A four-way pallet container for castings needs two members across its base, hidden under the floor. Design one of them.

- It spans between two edge rails whose inner faces are 1,104 mm apart.
- The floor plate lies on it, 50.8 mm above the plane where the lift-truck forks bear. Its underside must lie in that plane.
- Short lengthwise bearers butt against its sides, 350 mm each way from its middle.
- When forks enter from an end of the container, two such members can carry the whole 17.8 kN payload between them, spread along their length. The forks may be at any spread.
- Fork tips may hit it from the side.
- Yearly need: 600. The maker cuts and welds stock steel and has no dies.

Half the payload, 8.9 kN, spread over the full 1,104 mm is the case to size for. It gives a moment of 8.9 × 1,104 / 8 = 1.23 kNm.

The space between the floor and the forks takes a 50.8 mm square tube exactly. In mild steel with a 3 mm wall its modulus is about 8.1 cm³, so the stress is 152 MPa against a yield of 235 MPa. A 2 mm wall would reach 216 MPa and leave almost nothing for a blow from a fork tip.

A channel or angle would also fill the height, but the closed tube resists twisting when a fork bears off its centre, and its upright sides take the bearers' square ends. It is sawn to length and gauged to +0/−3 mm, to drop between the rails.

The model, in OpenSCAD:

```openscad
// Cross member, with the origin at its middle, 25.4 mm above the plane where the forks bear.

$fn = 96;

WIDTH = 1219.2;
POST = 50.8;
SLEEVE = 63.5;
SLEEVE_WALL = 6;
SLEEVE_PLAY = (SLEEVE - POST) / 2 - SLEEVE_WALL;  // each corner post of the container is clamped to its sleeve's inboard walls to weld; the edge rails are centred on the posts
POST_X = (WIDTH - SLEEVE) / 2 - SLEEVE_PLAY;
RAIL = 50.8;
RAIL_R = 6;
TUBE_WALL = 3;

length = 2 * POST_X - RAIL;

module rounded_rect(w, h, r) {
    offset(r = r)
        square([w - 2 * r, h - 2 * r], center = true);
}

// A length of hollow section along z, centred on the origin.
module tube(length, w, h, wall, r) {
    linear_extrude(height = length, center = true)
        difference() {
            rounded_rect(w, h, r);
            rounded_rect(w - 2 * wall, h - 2 * wall, r - wall);
        }
}

rotate([90, 0, 90])
    tube(length, RAIL, RAIL, TUBE_WALL, RAIL_R);
```
